On our welding carriage the welder trims the torch sideways with a knob. This housing is the moving half of that slide; a brass nut block stays still inside it.

Datum: knob end at y = 0, open face at z = 0, screw in the middle at x = 0; the housing extends to -y and -z.

- Two 8 mm rods, 130 mm long, at x = ±15, z = -8.
- An M12 screw at z = -8, 98 mm long. Its 12.5 mm journal needs a wall 6 mm thick at the knob end, with a clip of 18.5 mm behind it.
- The block is 42 mm wide and 30 mm long, and reaches down to z = -17.
- A plate bolts to the back with M6 screws at x = -12 and 18, y = -105.5.
- A fixed part lies 3 mm in front of the open face.

Travel: at least 35 mm, with firm stops. The torch's 30 N acts at x = 54, y = -173, z = -116, toward +x. Spatter and dust; 400 a year.

The load acts 108 mm from the plane of the rods and twists the slide by 3.2 N·m. On rods 30 mm apart that is about 108 N each, and the load pulls the far end toward +x as well, so their bores must line up. I mill the housing from an aluminium 6061-T6 block and ream both end walls in one jig.

It is 131 mm long, 52 mm wide and 25 mm thick, with a 2 mm pad at the back for the plate. The main pocket is 44 mm wide, 18 mm deep and 70 mm long: the block's 30 mm plus 40 mm of travel.

The far wall is one stop. Toward the knob the floor steps up by 3 mm, to z = -15. The block catches this step by 2 mm, while the screw's thread clears it by 1 mm.

A narrower pocket behind the 6 mm knob wall gives room for the clip. M4 set screws from both sides lock the rods. The two M6 threads go through 9 mm of metal.

CAD program (OpenSCAD, mm):

```openscad
// Cross housing.

$fn = 96;

SIDES = [-1, 1];  // left, right
PITCH = 1;  // M6, ISO metric coarse
TAP_DRILL = 5;  // M6
LEAD_IN = 0.5;
REAM_OVER = 0.03;  // a reamer for a sliding fit on drawn or ground stock
EPS = 0.01;

SCREW_DEPTH = 8;
ROD_D = 8;
POCKET_DEPTH = 18;
POCKET_R = 4.5;
POCKET_START = 9;
ROD_BORE = ROD_D + REAM_OVER;
JOURNAL_D = 12.5;
JOURNAL_L = 6;
NECK_W = 28;
NECK_L = 12;
BULGE_R = 10;
SLIDE_PAD = 2;
CROSS_END = 71;
CROSS_Z = 166;
CROSS_L = 131;
CROSS_W = 52;
CROSS_T = 25;
CROSS_RODS = 15;
CROSS_POCKET_W = 44;
CROSS_PAD_L = 57;
NUT_L = 30;
CROSS_RANGE = [-20, 20];
CROSS_POCKET_END = 111;
CROSS_RIB = 3;
CROSS_LOCK_Y = -52;
CROSS_SPARE = [-54.5, 178];
LINK_SCREWS = [[-34.5, 178], [-34.5, 148]];
CROSS_POCKET_START = CROSS_POCKET_END - NUT_L - CROSS_RANGE[1] + CROSS_RANGE[0];

// A hole that starts at the origin and runs up along Z.
module drilled(d, depth) {
    translate([0, 0, -0.5])
        cylinder(d = d, h = depth + 0.5);
}

// sink: the mouth's diameter at 90 degrees.
module reamed(d, depth) {
    sink = round(10 * (d + 2 * LEAD_IN)) / 10;
    r = d / 2;
    mouth = sink / 2;
    rotate_extrude()
        polygon([[0, -0.5], [mouth, -0.5], [mouth, 0], [r, mouth - r], [r, depth], [0, depth]]);
}

module blind_tapped(d, depth) {
    pilot_r = TAP_DRILL / 2;
    pilot_depth = depth + 2.5 * PITCH;
    rotate_extrude()
        polygon([
            [0, -0.5], [d / 2, -0.5], [d / 2, depth],
            [pilot_r, depth], [pilot_r, pilot_depth],
            [0, pilot_depth + pilot_r / tan(70)]
        ]);
}

module pocket(width, start, end, depth = POCKET_DEPTH) {
    translate([0, 0, -depth])
        linear_extrude(depth + BULGE_R)
            offset(r = POCKET_R) offset(delta = -POCKET_R)
                translate([-width / 2, -end])
                    square([width, end - start]);
}

module body() {
    translate([-CROSS_W / 2, -CROSS_L, -CROSS_T])
        cube([CROSS_W, CROSS_L, CROSS_T]);
    translate([-CROSS_W / 2, -CROSS_L, -CROSS_T - SLIDE_PAD])
        cube([CROSS_W, CROSS_PAD_L, CROSS_T + SLIDE_PAD]);
    // the neck pocket trims the bulge's inner end
    translate([0, 0, -SCREW_DEPTH])
        rotate([90, 0, 0])
            cylinder(r = BULGE_R, h = JOURNAL_L + EPS);
}

module pockets() {
    pocket(CROSS_POCKET_W, CROSS_POCKET_START, CROSS_POCKET_END);
    pocket(CROSS_POCKET_W, POCKET_START, CROSS_POCKET_START + 2 * POCKET_R, POCKET_DEPTH - CROSS_RIB);
    pocket(NECK_W, JOURNAL_L, JOURNAL_L + NECK_L);
}

// Each end wall is reamed from its own side.
module end_holes() {
    translate([0, 0, -SCREW_DEPTH])
        rotate([90, 0, 0])
            reamed(JOURNAL_D, JOURNAL_L + EPS);
    for (s = SIDES) {
        translate([s * CROSS_RODS, 0, -SCREW_DEPTH])
            rotate([90, 0, 0])
                reamed(ROD_BORE, POCKET_START + POCKET_R);
        translate([s * CROSS_RODS, -CROSS_L, -SCREW_DEPTH])
            rotate([-90, 0, 0])
                reamed(ROD_BORE, CROSS_L - CROSS_POCKET_END + POCKET_R);
    }
}

module back_holes() {
    for (p = LINK_SCREWS)
        translate([CROSS_Z - p[1], p[0] - CROSS_END, -CROSS_T - SLIDE_PAD])
            drilled(6, CROSS_T + SLIDE_PAD - POCKET_DEPTH + EPS);
    translate([CROSS_Z - CROSS_SPARE[1], CROSS_SPARE[0] - CROSS_END, -CROSS_T - SLIDE_PAD])
        blind_tapped(6, 7);
}

module rod_locks() {
    for (s = SIDES)
        translate([s * CROSS_W / 2, CROSS_LOCK_Y - CROSS_END, -SCREW_DEPTH])
            rotate([0, -s * 90, 0])
                drilled(4, CROSS_W / 2 - CROSS_RODS - 1.5);
}

difference() {
    body();
    pockets();
    end_holes();
    back_holes();
    rod_locks();
}
```
